Each soft finger of our gripper sits in an open pocket in a conical hub and needs something removable to hold it there. Let s run down the pocket from the hub's top and t outward from its inner face. The hub's flat top cuts across at 14° from square, through s = 0, t = 0, and reaches s = 4.9 at t = 19.5.

The pocket is 14.4 wide, and from s = 0 to 11, behind the root, its inner face is sunk to t = -1.5. The finger's root is rubber, 6 thick, with its outer face at t = 4.5 from s = 0 to 11. Squeeze it by 0.3 mm, which takes about 65 N. An air cell starts at s = 16.3, between t = 3 and 12.5, and may push back along s with 29 N.

Around the pocket the hub has a recess 26.4 wide with its floor at t = 16.5, ending at s = 17.7 with R2.7 corners. M3 screws enter at s = 10, 10 mm either side of centre. Forty a year, indoors; staff change fingers with a hex key.

The part needs a flange for the screws and a tongue that reaches the root. I print both as one piece in PLA, standing on the face that lies flush with the hub's top, so the screws' pull runs along the layers.

The tongue is 13.5 mm wide and ends at t = 4.2, which gives the 0.3 mm squeeze. It reaches s = 16, just short of the cell, so the cell swells against a solid face instead of bulging into a gap. Its pressing edges have 0.5 mm chamfers to enter the pocket.

The flange is 26 mm wide and 3 thick and fills the recess with 0.2 mm of play a side. The root's 65 N acts at about s = 6, and the cell's 29 N acts 8.75 mm inward of the recess floor. Both tip the flange about its lower end, 7.5 mm from the screws, so each screw takes (65 x 11.5 + 29 x 8.75) / 7.5 / 2 = 67 N. It stands 3.25 mm outside the tongue: at most 217 N mm on a section 12.6 x 3 mm is about 11.5 MPa, low for PLA. The 3.4 mm holes clear M3. Two screws free the finger.

The model, in build123d:

```python
"""Clamp. The flange follows the cone, the tongue lies flush with the top and presses the root.

In the hub's frame: z runs up the hub's axis, with z = 0 on its flat top. s and t are the x and z of POCKET, whose origin is at x = 13.5.
"""

from build123d import *

STRIP_T = 3
TAIL_L = 16
BOSS_STEP = 1.5
SQUEEZE = 0.3  # of the root under the tongue, about 65 N
LEAD_IN = 0.5
ROOT_R = 13.5  # from the axis to a finger's gripping face, on the hub's top
SPLAY = 14
CLAMP_FACE, CLAMP_T, CLAMP_W, CLAMP_END, CLAMP_R = 19.5, 3, 26, 17.5, 2.5
TONGUE_W = 13.5
TONGUE_END = TAIL_L  # the root cell swells against it
SCREW_X = 10
SCREW_SPAN = 20
M3_CLEAR = 3.4
PRESS_Z = STRIP_T + BOSS_STEP - SQUEEZE
QUARTERS = [Rot(0, 0, 90 * k) for k in range(4)]
POCKET = Pos(ROOT_R, 0, 0) * Rot(0, 90 - SPLAY, 0)
POCKETS = [q * POCKET for q in QUARTERS]
CLAMP_SCREWS = [p * Pos(SCREW_X, side * SCREW_SPAN / 2, CLAMP_FACE) for p in POCKETS for side in (-1, 1)]

with BuildPart() as clamp:
    with BuildSketch(Plane(POCKET).offset(PRESS_Z)):
        Rectangle(2 * TONGUE_END, TONGUE_W)
    extrude(amount=CLAMP_FACE - CLAMP_T - PRESS_Z)
    chamfer(clamp.faces().sort_by(Axis.X)[0].edges(), LEAD_IN)
    with BuildSketch(Plane(POCKET).offset(CLAMP_FACE)):
        RectangleRounded(2 * CLAMP_END, CLAMP_W, CLAMP_R)
    extrude(amount=-CLAMP_T)
    split(bisect_by=Plane.XY, keep=Keep.BOTTOM)
    with Locations(*CLAMP_SCREWS[:2]):
        Hole(M3_CLEAR / 2, CLAMP_T)

result = clamp.part
```
